- Sets a carousel's spindle, its belt motor and a lift tower in place to each other.
- Datum: spindle axis, top face; y to the rear.
- Spindle housing: pilot 25 across, three M4 screws on radius 20, one at the rear.
- Belt motor on top, shaft down: NEMA 17, 73 from the axis, 20° rearward of +x, adjustable by 1.5 each way.
- Two 8 mm guide rods at (±30, 135), held upright.
- Lift motor below: NEMA 17 at (0, 149).
- Tower wall: M4 screws from below at (±35, 179), 3 mm dowels at (±12, 179).
- Tray posts, M3: (±22, 21), (±36, 50).
- Supports, M4: (-30, -45), (80, -45), (±30, 199).
- Air must be able to rise round a ducted heat sink above (0, 78).
- Load: 3.5 kg, and 50 N down at 91 in front of the axis.
- 400 a year.

Everything that must line up meets in this plate, so its holes matter more than its outline. I laser-cut it from 6 mm 6061 aluminium, then bore or ream every locating hole in one set-up: the 25 mm pilot, the rods' 7.97 mm press seats and the dowels' 2.98 mm holes. It is anodised black.

The 6 mm gives the rods a seat, the M4 screws 5 mm of thread, and the lift motor's countersunk screws room to lie flush.

The belt motor's holes are slots along the line to the spindle, so the belt is tensioned by sliding the motor.

A 54 by 50 mm window lets air up round the ducted heat sink and leaves two strips of 14 mm. Even if the whole 34 N weight stood at mid-span, 34 × 244 / 4 = 2,070 N mm gives only 12 MPa there. The 50 N press 46 mm in front of the front supports and bend the strips the other way: the rear supports hold the plate down with 50 × 46 / 244 = 9.4 N, and at the window's front edge 9.4 × 146 = 1,370 N mm gives 8 MPa.

The plate is 82 mm wide at the tower, and a wing out to x = 94 carries the belt motor and one support.

CAD program (build123d, mm):

```python
"""Module base. The spindle's axis is at x = 0, y = -63, so y is 63 less here than in the brief; z counts up from the underside, and the top face is at z = 6."""

from math import cos, radians, sin
from build123d import *

def polar(radius, degrees):
    return radius * cos(radians(degrees)), radius * sin(radians(degrees))


def grid(dx, dy, x=0, y=0):
    return [(x + i * dx / 2, y + k * dy / 2) for k in (-1, 1) for i in (-1, 1)]


def pair(dx, y=0, x=0):
    return [(x - dx / 2, y), (x + dx / 2, y)]


AXIS_X, AXIS_Y = -86, -63  # the spindle's axis in the whole product; in this part x counts from it
TUBE_R = 84
STATION_Y = AXIS_Y + TUBE_R
PILOT_D, HOUSING_SCREW_R = 25, 20
BELT_CENTRES = 73
MOTOR_ANGLE = 20
MOTOR_X, MOTOR_Y = (a + b for a, b in zip((AXIS_X, AXIS_Y), polar(BELT_CENTRES, MOTOR_ANGLE)))
TRAY_POSTS = [*pair(44, -42), *pair(72, -13)]
MOTOR_HOLES = grid(31, 31)
MOTOR_PILOT = 22
BASE_T = 6
BASE_FRONT = -116
BASE_REAR = 144
BASE_WING = (94, -8)
BASE_SCREWS = [(-30, -108), (80, -108), (-30, 136), (30, 136)]
TOWER_W = 82
ROD_D = 8
ROD_SPAN = 60
ROD_Y = 72
SCREW_Y = 86
UPRIGHT_Y = 116
UPRIGHT_SCREWS = 70
UPRIGHT_DOWELS = 24
PRESS = 0.03
PIN_PRESS = 0.02
CUT = Mode.SUBTRACT


def turned(*profile):
    """A solid of revolution about z through (radius, z) points."""
    with BuildPart() as part:
        with BuildSketch(Plane.XZ):
            Polygon(*profile, align=None)
        revolve(axis=Axis.Z)
    return part.part


def sunk(depth):
    """Clearance and countersink for an ISO 10642 M3 screw, down from z = 0."""
    return turned((0, 0), (0, -depth), (1.7, -depth), (1.7, -1.7), (3.4, 0))


def rims(part, d, z):
    """The round edges of diameter d at height z."""
    return [e for e in part.edges().filter_by(GeomType.CIRCLE) if abs(e.radius - d / 2) < 0.02 and abs(e.arc_center.Z - z) < 0.01]


half, (wing_x, wing_y) = TOWER_W / 2, BASE_WING
with BuildPart() as part:
    with BuildSketch() as outline:
        Polygon((-half, BASE_FRONT), (wing_x, BASE_FRONT), (wing_x, wing_y), (half, wing_y), (half, BASE_REAR), (-half, BASE_REAR), align=None)
        fillet(outline.vertices(), 4)
        with Locations(*BASE_SCREWS, *pair(UPRIGHT_SCREWS, UPRIGHT_Y)):
            Circle(2.25, mode=CUT)
        with Locations((0, SCREW_Y)):
            Circle(MOTOR_PILOT / 2 + 0.1, mode=CUT)
        with Locations((0, STATION_Y - 6)):  # lets air up to the heat sink
            RectangleRounded(54, 50, 6, mode=CUT)
        with Locations((MOTOR_X - AXIS_X, MOTOR_Y)):  # slots to tension the belt
            SlotCenterToCenter(3, MOTOR_PILOT + 0.6, rotation=MOTOR_ANGLE, mode=CUT)
            with Locations(*MOTOR_HOLES):
                SlotCenterToCenter(2, 4.4, rotation=MOTOR_ANGLE, mode=CUT)
        with Locations(*pair(ROD_SPAN, ROD_Y)):
            Circle((ROD_D - PRESS) / 2, mode=CUT)
        with Locations(*pair(UPRIGHT_DOWELS, UPRIGHT_Y)):
            Circle((3 - PIN_PRESS) / 2, mode=CUT)
        with Locations(*TRAY_POSTS):
            Circle(1.5, mode=CUT)
        with Locations((0, AXIS_Y)):
            Circle(PILOT_D / 2, mode=CUT)
            with PolarLocations(HOUSING_SCREW_R, 3, 90):
                Circle(2, mode=CUT)
    extrude(amount=BASE_T)
    chamfer(rims(part.part, ROD_D - PRESS, BASE_T), 0.5)
    with Locations((0, SCREW_Y, BASE_T)), Locations(*MOTOR_HOLES):
        add(sunk(BASE_T), mode=CUT)

result = part.part
```
